- Link between a quadcopter's body and the middle of a side brace.
- Measured in mm from the inner screw's centre, X outward.
- Inner end: under a deck plate, one M3 screw at X 0.
- Outer end: under the brace, one M3 screw at X 98.5. Deck and brace have their undersides at one level.
- Arm faces pass 6.2 mm from the inner screw's centre on both sides and spread apart outward. There is 7 mm of depth below the deck.
- At full throttle the outer end rises about 6 mm against the inner one, again and again.
- Wires are tied along it.
- Needed: 2,000 a year.

This link has to follow a 6 mm rise without breaking, so thin is better than stiff. At 2 mm thick in phenolic laminate (8 GPa), that rise bends it with 3 × 8,000 × 5.67 × 6/98.5² = 84 N·mm. That puts about 24 MPa into the section through the inner screw hole. Filling the 7 mm depth would raise this stress three and a half times.

Both neighbours have their undersides at one level, so a flat strip fits without a spacer. It is 8.5 mm wide with round ends, which leaves about 1.9 mm to the arm faces at the inner screw.

Four slots of 7.5 × 3.2 mm at 19 mm pitch take cable ties. They are no wider than the screw holes and lie where the bending is less, so the inner screw hole stays the weakest section. The stem is routed with the fibres along its length.

The part in FreeCAD (millimetres):

```python
"""Stem."""

import FreeCAD as App
import Part
from FreeCAD import Vector

PLATE_T = 2
M3_CLEAR = 3.2
STEM_IN, BAR_OUT = 29.5, 128
STEM_W = 8.5
STEM_SLOT, STEM_SLOT_FIRST, STEM_SLOT_PITCH, STEM_SLOTS = (7.5, 3.2), 17, 19, 4


def slot(x, length, width):
    """Slot along X, centred on x, with the overall length and width, PLATE_T thick."""
    r = width / 2
    x0 = x - length / 2 + r
    x1 = x + length / 2 - r
    wire = Part.Wire([
        Part.LineSegment(Vector(x0, -r, 0), Vector(x1, -r, 0)).toShape(),
        Part.Arc(Vector(x1, -r, 0), Vector(x1 + r, 0, 0), Vector(x1, r, 0)).toShape(),
        Part.LineSegment(Vector(x1, r, 0), Vector(x0, r, 0)).toShape(),
        Part.Arc(Vector(x0, r, 0), Vector(x0 - r, 0, 0), Vector(x0, -r, 0)).toShape(),
    ])
    return Part.Face(wire).extrude(Vector(0, 0, PLATE_T))


span = BAR_OUT - STEM_IN
stem = slot(span / 2, span + STEM_W, STEM_W)
cuts = [slot(STEM_SLOT_FIRST + i * STEM_SLOT_PITCH, *STEM_SLOT) for i in range(STEM_SLOTS)]
cuts += [Part.makeCylinder(M3_CLEAR / 2, PLATE_T, Vector(x, 0, 0)) for x in (0, span)]

result = stem.cut(cuts)
Part.show(result)
```
